Inside a vane actuator, this fixed piece separates the two air ports and ends the swing. Datum: chamber middle, z along the shaft.

It sits between a 19 mm hub and a 33 mm bore, 25.5 mm high. Two 4 mm dowels at x ±13, y 0 run through the chamber. A rubber frame, 1.8 mm thick, must be held at −y, square to the swing; its free window is 3.4 mm radially by 21.9 mm high and is to be stretched on. It seals on hub, bore and both end walls.

The vane is 6 mm thick over its rubber and swings 45 degrees either side of +y. Air enters 25 degrees either side of −y at z 11.65 and must reach the vane freely.

A stop takes 93 N steadily and an estimated 173 N on impact. 0 to 60 °C, condensate. 1,500 a year, at low cost.

A post, two stops and two dowel bosses in one curved piece would need much milling, so at 1,500 a year I mould it in 30% glass-filled PBT.

The post at −y is 25.3 mm high. Two 2 mm cheeks hold the rubber frame in a groove 2.4 mm wide, round a core of 3.6 × 22.1 mm that stretches the frame by 0.2 mm each way. The groove is moulded small and sawn to size: that removes draft, flash and gate scar from the sealing line.

Each wing is only 19 mm high, leaving 3.25 mm at both ends for the air to pass over. It has a 2.4 mm web, a curved rib and a 2.4 mm stop wall, whose face lies between radii 10.7 and 15.5 mm.

The tool parts at mid-height, with 1 degree of draft each way. Straight dowel holes cannot have draft, so they are cored small and reamed to 4.02 mm. Impact strength is still to be tested.

The model, in CadQuery:

```python
"""Stopper. The fixed wall between the ports, with two low wings that end the vane's swing. Origin: the chamber's middle, on the parting."""

import math
import cadquery as cq

LEAD = 0.3
CLOSE_SLIP = 0.02
SWING = 90  # of the vane
BORE_D, CHAMBER_H = 33, 25.5
HUB_D = 19
END_PLAY = 0.1
JACKET_T = 6
VANE_CLOSED = 90 - SWING / 2  # the vane swings evenly about the side opposite the ports
STOPPER_IN, STOPPER_OUT, STOPPER_WALL, WING_H, DRAFT, RIB_ROOT = 10.3, 16.2, 2.4, 19, 1, 0.6
STOP_FACE_L = 4.9  # where the vane's cushion lands
CHEEK_T, CHEEK_IN, CHEEK_OUT = 2, 9.8, 16  # either side of the seal's groove
PACKING_GROOVE_W = 2.4
PACKING_GAP = 1.7
CORE_W, CORE_H = (BORE_D - HUB_D) / 2 - 2 * PACKING_GAP, CHAMBER_H - 2 * PACKING_GAP  # the floor of its groove
DOWEL_D = 4
DOWEL_R = (BORE_D + HUB_D) / 4
DOWEL_ANGLES = (180, 0)
DOWEL_BOSS_D = 6.6


def polar(radius, angle):
    return radius * math.cos(math.radians(angle)), radius * math.sin(math.radians(angle))


DOWEL_SPOTS = [polar(DOWEL_R, angle) for angle in DOWEL_ANGLES]

lean = WING_H / 2 * math.tan(math.radians(DRAFT))
stop_face = cq.Plane(
    origin=(*polar(JACKET_T / 2, VANE_CLOSED - 90), 0),
    xDir=(*polar(1, VANE_CLOSED), 0),
    normal=(0, 0, 1),
)
rib_end = VANE_CLOSED - math.degrees(math.asin((JACKET_T + STOPPER_WALL) / 2 / DOWEL_R))
rib_start = -90 + math.degrees(math.asin((PACKING_GROOVE_W + CHEEK_T) / 2 / DOWEL_R))

# web of one wing
web = (
    cq.Workplane("XY")
    .circle(STOPPER_OUT)
    .circle(STOPPER_IN)
    .extrude(STOPPER_WALL / 2)
    .intersect(
        cq.Workplane("XY", origin=((PACKING_GROOVE_W + CHEEK_T) / 2, 0, 0))
        .box(BORE_D, BORE_D, STOPPER_WALL * 2, centered=(False, True, True))
    )
    .cut(
        cq.Workplane(stop_face)
        .center(0, -STOPPER_WALL / 2)
        .box(BORE_D, BORE_D, STOPPER_WALL * 2, centered=(True, False, True))
    )
)

# stop wall, rib and dowel boss
stop_wall = (
    cq.Workplane(stop_face)
    .moveTo(STOPPER_IN + STOP_FACE_L / 2, -STOPPER_WALL / 2)
    .rect(STOP_FACE_L, STOPPER_WALL)
    .extrude(WING_H / 2, taper=DRAFT)
)
root = CHEEK_T / 2 - lean * STOPPER_WALL / WING_H
tip = CHEEK_T / 2 - lean
rib_profile = (
    cq.Sketch()
    .polygon(
        [
            (DOWEL_R - CHEEK_T, 0),
            (DOWEL_R + CHEEK_T, 0),
            (DOWEL_R + CHEEK_T, STOPPER_WALL / 2),
            (DOWEL_R + root, STOPPER_WALL / 2),
            (DOWEL_R + tip, WING_H / 2),
            (DOWEL_R - tip, WING_H / 2),
            (DOWEL_R - root, STOPPER_WALL / 2),
            (DOWEL_R - CHEEK_T, STOPPER_WALL / 2),
            (DOWEL_R - CHEEK_T, 0),
        ]
    )
    .vertices(
        cq.selectors.BoxSelector(
            (DOWEL_R - 0.75 * CHEEK_T, STOPPER_WALL / 4, -1),
            (DOWEL_R + 0.75 * CHEEK_T, STOPPER_WALL, 1),
        )
    )
    .fillet(RIB_ROOT)
    .reset()
)
rib = (
    cq.Workplane("XZ")
    .placeSketch(rib_profile)
    .revolve(rib_end - rib_start, (0, 0, 0), (0, 1, 0))
    .rotate((0, 0, 0), (0, 0, 1), rib_start)
)
boss = cq.Workplane(
    obj=cq.Solid.makeCone(
        DOWEL_BOSS_D / 2, DOWEL_BOSS_D / 2 - lean, WING_H / 2, pnt=cq.Vector(*DOWEL_SPOTS[1], 0)
    )
)
wings = (
    web.union(stop_wall)
    .union(rib)
    .union(boss)
    .copyWorkplane(cq.Workplane("XY", origin=(0, 0, WING_H / 2)))
    .pushPoints([DOWEL_SPOTS[1]])
    .cskHole(DOWEL_D + CLOSE_SLIP, DOWEL_D + 2 * LEAD, 90, depth=WING_H)
    .mirror("YZ", union=True)
)

# the post that carries the seal
post = (
    cq.Workplane("XY")
    .moveTo(0, -(CHEEK_IN + CHEEK_OUT) / 2)
    .rect(PACKING_GROOVE_W + 2 * CHEEK_T, CHEEK_OUT - CHEEK_IN)
    .extrude(CHAMBER_H / 2 - END_PLAY, taper=DRAFT)
)
stopper = wings.union(post).mirror("XY", union=True)

# the seal's groove, round a core and between two cheeks: sawn, so that it has no draft, flash or gate scar
groove = (
    cq.Workplane("YZ", origin=(0, -DOWEL_R, 0))
    .rect(BORE_D, BORE_D)
    .rect(CORE_W, CORE_H)
    .extrude(PACKING_GROOVE_W / 2, both=True)
)

result = stopper.cut(groove)
```
